This gear drives the reducer that bends a robot's wrist. Datum is the end face of the reducer's hollow input; outward is positive.

The input is 70 mm across, with a 50 mm bore from 0 to -54 mm, a 14 mm keyway, and four M4 threads, 11 mm deep, on a 60 mm circle in its end face. No tool can back the input up from behind, so nothing may be pressed in. The mating gear has 32 teeth of module 2 and lies from 15 to 27 mm, at 98 mm centre distance. The housing's floor is at 13 mm, with a 90 mm hole.

A separate 30 mm shaft runs through the middle and is to be carried at -67 to -55 and at 15 to 27 mm. Peak torque is 192 N·m, reversing, in grease. Annual quantity: 60.

Since nothing may be pressed in, the shank is 49.96 mm and slides into the input. A 14 x 9 x 36 key carries the torque: 192 / 0.025 = 7.7 kN, about 100 MPa on its side. Four M4 x 30 screws hold the wheel to the input's end face. Their heads are sunk 5 mm, and they reach 8 mm into the threads.

The centre distance gives 66 teeth, 12 mm wide like the space for the mate. At peak the tooth root sees about 275 MPa, which case-hardened 16MnCr5 bears.

A 69 mm hub rests on the input and lifts the teeth 2 mm clear of the housing's floor. It is just wide enough for the screw circle.

The shank runs on to -67 mm. Both ends are bored to 37 mm for drawn needle bearings, and 32 mm between them clears the inner shaft. Gear and sleeve are one piece, so teeth and bearing seats share one axis.

CAD program (build123d, mm):

```python
"""Bend wheel. Its z runs outward from the wrist's centre; the end face of the reducer's input, the brief's datum, lies at z = 143."""

import math
from functools import cache
from build123d import *

LEAD_IN = 0.5
SLIP = 0.04
CLEAR = {3: 3.4, 4: 4.5, 5: 5.5, 6: 6.6, 8: 9, 10: 11, 12: 13.5, 16: 17.5, 20: 22}  # ISO 273 medium
SINK = {4: 8, 6: 11, 8: 15, 10: 18, 12: 20, 16: 26, 20: 33}  # DIN 974 counterbores
KEY = {15: (5, 5, 3, 16), 30: (8, 7, 4, 16), 50: (14, 9, 5.5, 36)}  # DIN 6885, by shaft: width, height, depth of the seat, length
SPLINES = {15: (0.6, 23), 30: (0.6, 48), 50: (1, 48)}  # involute, by shaft: module, teeth; under 20 MPa on the flanks at peak torque
SPLINE_PLAY, RUN_OUT = 0.03, 10  # between the flanks; the neck in which the hob runs out
SIDE_IN = 141
SPUR_MODULE, SPUR_TEETH, SPUR_W, SPUR_YS = 2, (22, 32, 66), 12, (158, 173)  # pinion, idler, wheel; bend, twist
MITRE_BACK = 62
NEAR = (0, -1, 0)
FAR = (0, 1, 0)
FRONT = (1, 0, 0)
BELOW = (Align.CENTER, Align.CENTER, Align.MAX)
CUT = Mode.SUBTRACT


def on(way, x=0, y=0, z=0):
    """A place on a face that looks along way."""
    return Plane((x, y, z), x_dir=FAR if way[0] else FRONT, z_dir=way).location


def up(z):
    return Pos(0, 0, z)


def polar(r, angle):
    return r * math.cos(math.radians(angle)), r * math.sin(math.radians(angle))


def ring(r, count, start=0):
    return [Pos(*polar(r, start + 360 * k / count)) for k in range(count)]


def both(size):
    return -size, size


def at(frames, places):
    """Each of the places in each of the frames."""
    return [frame * place for frame in (frames if isinstance(frames, list) else [frames]) for place in places]


BEND_WHEEL_SCREWS, BEND_WHEEL_SINK = ring(30, 4, 45), 5  # the wheel slides into the reducer's input on its key, and is screwed to its end face


def outline(points):
    """A face through corners (x, y) or (x, y, radius), anticlockwise."""
    corners = []
    for before, here, after in zip(points[-1:] + points, points, points[1:] + points[:1]):
        p = Vector(here[:2])
        a, b = (Vector(before[:2]) - p).normalized(), (Vector(after[:2]) - p).normalized()
        r, half = sum(here[2:]), math.radians(a.get_angle(b)) / 2
        corners.append([p + a * (r / math.tan(half)), p + (a + b).normalized() * (r / math.sin(half) - r), p + b * (r / math.tan(half))] if r else [p])
    return closed(corners)


def closed(corners):
    """A face from points and three-point arcs, joined by lines; it looks along +z."""
    edges = []
    for here, after in zip(corners, corners[1:] + corners[:1]):
        edges += [Edge.make_three_point_arc(*here)] if len(here) == 3 else []
        edges += [Edge.make_line(here[-1], after[0])] if (Vector(here[-1]) - Vector(after[0])).length > 1e-6 else []
    face = Face(Wire(edges))
    return face if face.normal_at().Z > 0 else closed([c[::-1] for c in corners[::-1]])


def belt(circles, inset=0):
    """The face inside a belt laid anticlockwise round circles (x, y, r); a negative r is a hollow."""
    circles = [(x, y, r - inset) for x, y, r in circles]
    normals = [math.degrees(math.atan2(b[1] - a[1], b[0] - a[0]) - math.acos((a[2] - b[2]) / math.dist(a[:2], b[:2]))) for a, b in zip(circles, circles[1:] + circles[:1])]
    arcs = []
    for (x, y, r), start, end in zip(circles, normals[-1:] + normals, normals):
        sweep = (end - start) % 360 - 360 * (r < 0)
        arcs.append([Vector(x, y) + Vector(polar(r, start + sweep * k / 2)) for k in range(3)])
    return closed(arcs)


BACKLASH = 0.1


def backlash(module):
    return SPLINE_PLAY if module < SPUR_MODULE else BACKLASH / 2 if module == SPUR_MODULE else BACKLASH


def gear(module, teeth):
    """A spur gear's face: 20 degree involute, with a tooth on +x."""
    pitch = module * teeth / 2
    base, root, tip = pitch * math.cos(math.radians(20)), pitch - 1.25 * module, pitch + module
    involute = lambda r: math.tan(math.acos(base / r)) - math.acos(base / r)
    half = lambda r: math.degrees((math.pi * module / 2 - backlash(module)) / (2 * pitch) + involute(pitch) - involute(max(r, base)) + 0.12 * max(base - r, 0) / r)
    foot, corners = max(base, root), []
    for k in range(teeth):
        for side in (-1, 1):
            flank = [[polar(r, 360 * k / teeth + side * half(r)) for r in radii][::-side] for radii in ([root], [foot, 0.6 * foot + 0.4 * tip, tip])]
            corners += flank[::-side]
    return closed(corners)


def stepped(start, outside, inside=(), edge=LEAD_IN):
    """The half section (r, z) of a turned piece from its steps (diameter, up to z), with a lead-in on each outer corner."""
    def stairs(steps):
        return [(d / 2, z) for (d, end), begin in zip(steps, [start] + [z for _, z in steps]) for z in (begin, end)]

    sharp, points = stairs(outside) + stairs(inside or [(0, outside[-1][1])])[::-1], []
    for before, here, after in zip(sharp[-1:] + sharp, sharp, sharp[1:] + sharp[:1]):
        p, a, b = Vector(here), Vector(here) - Vector(before), Vector(after) - Vector(here)
        size = min(edge, a.length, b.length)
        corner = [p - a.normalized() * size, p + b.normalized() * size] if a.cross(b).Z > 0 and here[0] else [p]
        points += [(round(q.X, 4), round(q.Y, 4)) for q in corner]
    return [p for p, q in zip(points, points[1:] + points[:1]) if p != q]


def pad(face, start, end, place=Pos(), mode=Mode.ADD, taper=0):
    """Extrudes a face between two heights of a place."""
    extrude(place * up(start) * face, end - start, taper=taper, mode=mode)


def spin(section, place=Pos(), mode=Mode.ADD):
    """Revolves a half section (r, z) or (r, z, radius) about the z of a place."""
    revolve(place * on(NEAR) * outline(section), Axis.Z.located(place), mode=mode)


def holes(places, d, depth):
    with Locations(*places):
        Cylinder(d / 2, depth, align=BELOW, mode=CUT)


def counterbored(places, m, depth, sink):
    holes(places, CLEAR[m], depth)
    holes(places, SINK[m], sink)


def keyseats(d, *heights):
    wide, _, deep, long = KEY[d]
    for z in heights:
        pad(belt([(0, y, wide / 2) for y in both((long - wide) / 2)]), d / 2 - deep, d / 2 + 1, on(FRONT, z=z), CUT)


def cut_teeth(module, teeth, start, end):
    pad(Face(Wire.make_circle(module * (teeth / 2 + 2)), [gear(module, teeth).outer_wire()]), start, end, mode=CUT)


def blank(module, teeth):
    return module * (teeth + 2) - 0.1


SPUR_DS = [blank(SPUR_MODULE, teeth) for teeth in SPUR_TEETH]
SLEEVE_END, BEND_PILOT_END = MITRE_BACK + RUN_OUT + 4, SIDE_IN + 2
BEND_WHEEL = stepped(SLEEVE_END, [(50 - SLIP, BEND_PILOT_END), (69, SPUR_YS[0]), (SPUR_DS[2], SPUR_YS[0] + SPUR_W)], [(37, SLEEVE_END + 12), (32, SPUR_YS[0]), (37, SPUR_YS[0] + SPUR_W)])
BEND_KEY = SIDE_IN - 22


def drive_shaft(section, keys=(), splines=()):
    with BuildPart() as shaft:
        spin(section)
        for d, z in keys:
            keyseats(d, z)
        for d, start, end in splines:
            cut_teeth(*SPLINES[d], start, end)
    return shaft.part


@cache
def make_bend_wheel():
    with BuildPart() as wheel:
        add(drive_shaft(BEND_WHEEL, [(50, BEND_KEY)]))
        cut_teeth(SPUR_MODULE, SPUR_TEETH[2], SPUR_YS[0], SPUR_YS[0] + SPUR_W)
        counterbored(at(up(SPUR_YS[0] + SPUR_W), BEND_WHEEL_SCREWS), 4, SPUR_YS[0] + SPUR_W - BEND_PILOT_END, BEND_WHEEL_SINK)
    return wheel.part


result = make_bend_wheel()
```
